Three joints in the drying unit of a cleaning robot turn on the same pin, so we need 600 a year. It stands square on an 8 mm steel plate with a 20 mm hole, and only the plate's back is free for fixing it.

On the pin turns a boss 52 mm long. A polymer bush with a 20 mm bore sits in each end, and its flange adds 1.5 mm. Allow 0.25 mm of end play at each side. The boss must be held on at the free end by something that comes off for service; a 24 mm washer covers the bush there.

The worst load comes when somebody steps on the raised unit: 38 N m of bending where the pin leaves the plate. The joint is splashed with dirty water and detergent all day.

Dirty water rules out a plated pin, whose surface the bushes would wear through. I turn it from 304 bar, which also welds to the plate.

The running diameter is 19.97 mm, a free fit in the 20 mm bushes. At the plate, 38 N m over π × 19.97³/32 = 782 mm³ gives 49 MPa, so a solid pin of this size is enough.

Above the plate it stands 55.5 mm: 52 for the boss, 3 for two flanges and 0.5 for end play. The washer can then be tightened on the pin's end without pinching the boss.

The foot fills the plate's 8 mm and has a 3 mm chamfer at the back. The weld lies in that groove, away from the bushes. The free end is tapped M8, 18 mm deep, for the screw that holds the washer.

The part in CadQuery (millimetres):

```python
"""Kingpin. Welded in its plate from behind, in the chamfer. Under a foot on the raised unit, its bending stress stays below 50 MPa."""

import cadquery as cq

PLATE = 8
BUSH_FLANGE = 1.5
END_PLAY = 0.25
BOSS_OFF = BUSH_FLANGE + END_PLAY
KINGPIN_D = 20
BOSS_H = 52


def half_section(*points):
    """A sketch of (diameter, z) points, to revolve about z."""
    return cq.Workplane("XZ").polyline([(d / 2, z) for d, z in points]).close()


def round_part(*points):
    return half_section(*points).revolve(360, (0, 0), (0, 1))


d, top = KINGPIN_D - 0.03, BOSS_H + 2 * BOSS_OFF

result = round_part((0, -PLATE), (d - 6, -PLATE), (d, 3 - PLATE), (d, top - 1), (d - 1.5, top), (8, top), (8, top - 18), (0, top - 18))
```
